A pressure lid is locked by six flat stainless segments that slide outward over its top face. Each segment runs on two guides, which are what we need here.

- Segment: 8 mm thick, with a slot 10.4 mm wide and 23 mm long for each guide. It slides 12 mm.
- Under steam pressure the segment tries to tip, and lifts on each guide with up to 2 kN. It must stay flat.
- The lid has an M6 tapped hole for each guide, with 9 mm of full thread.
- A rotating ring passes 16 mm from the guide's axis, between 8 and 13 mm above the lid.
- Up to 31 mm of height is free, screw head included.
- Warm and dry, with no regular greasing. 3600 a year.

Stainless sliding on stainless without grease can gall, so the guide is phosphor bronze. It is a plain headed sleeve, turned from bar and held by an M6 screw through a 6.4 mm bore.

The stem is 10 mm across, which gives the slot 0.4 mm of play. It is 8.5 mm high, so the screw clamps the sleeve to the lid and the 8 mm segment stays free by 0.5 mm.

The head is what stops the tipping. It is 16 mm across and overlaps the slot by 2.8 mm on each side, yet stays 8 mm clear of the rotating ring. At 4.5 mm thick, its shear stress is 2000 / (π × 10 × 4.5) = 14 MPa.

The whole sleeve is 13 mm high, so an M6 × 20 screw reaches 7 mm into the lid's thread.

The part in CadQuery (millimetres):

```python
"""Segment guide."""

import cadquery as cq

GUIDE_H = 13
GUIDE_HEAD = 4.5

high = GUIDE_H
points = [(3.2, 0), (5, 0), (5, high - GUIDE_HEAD), (8, high - GUIDE_HEAD), (8, high), (3.2, high)]

result = cq.Workplane("XZ").polyline(points).close().revolve(360, (0, 0, 0), (0, 1, 0))
```
